On a carton conveyor, an air cylinder holds a stop in the cartons' path. This bracket carries the cylinder's mounting plate from the conveyor's side. Datum: x 0 on the side member's outer face, z 0 at its mid-height, y from the machine's front, in mm.

- Side member: 60 high, with slots at z ±15. M5 slot nuts sit at y 173 and 205.
- Mounting plate: lies against a face at y 219, with M4 screws on x 5 at z 70, 107.5 and 145.
- Load: a carton pushes with 100 N toward the front, at z 127 and 125 inboard of the side member.
- Dry hall with cardboard dust.
- Quantity: 60 a year.

The carton pushes the mounting plate against the bracket's edge, so that edge takes the thrust and the M4 screws only resist the twist: 100 N × 125 mm over a 5 mm lever, or about 830 N each.

The bracket is an upright plate, 60 × 186 × 10 mm, milled from 6061-T6. The 10 mm comes from the edge threads: M4 in the middle leaves 3 mm of metal on each side. Strength then follows easily. The load acts 112 mm above the upper slot screws, 11.2 N m, which bends the drilled section there by about 2 MPa. The twist, 100 N × 130 mm, adds some 7 MPa of shear.

Four 5.5 mm holes spread the hold over both slots, so it can't turn on one row of nuts. The foot ends 2 mm above the member's lower edge. The free upper corner is rounded to 8 mm.

CAD program (FreeCAD, mm):

```python
"""Stop bracket."""

import FreeCAD as App
import Part
from FreeCAD import Vector

RIGHT = Vector(1, 0, 0)
FRONT = Vector(0, -1, 0)
CLEARANCE = {3: 3.4, 4: 4.5, 5: 5.5, 6: 6.6, 8: 9, 10: 11}
PROFILE = 30
STOP_BRACKET_Y = (159, 219)
STOP_BRACKET_Z = (-28, 158)
STOP_CHEEK_SCREWS = (70, 107.5, 145)


def corners(a, b):
    return [(i * a, k * b) for i in (-1, 1) for k in (-1, 1)]


def drill(shape, points, way, d, depth):
    return shape.cut([Part.makeCylinder(d / 2, depth, Vector(*p), way) for p in points])


def tap(shape, points, way, m, depth=None):
    return drill(shape, points, way, m, depth or 3 * m)


def clear(shape, points, way, m, depth):
    return drill(shape, points, way, CLEARANCE[m], depth)


STOP_NUTS = [(sum(STOP_BRACKET_Y) / 2 + y, z) for y, z in corners(16, PROFILE / 2)]

(y0, y1), (z0, z1) = STOP_BRACKET_Y, STOP_BRACKET_Z
part = Part.makeBox(10, y1 - y0, z1 - z0, Vector(0, y0, z0))
corner = [e for e in part.Edges if e.CenterOfMass.distanceToPoint(Vector(5, y0, z1)) < 1e-4]
part = part.makeFillet(8, corner)
part = clear(part, [(0, y, z) for y, z in STOP_NUTS], RIGHT, 5, 10)
part = tap(part, [(5, y1, z) for z in STOP_CHEEK_SCREWS], FRONT, 4)

result = part
Part.show(result)
```
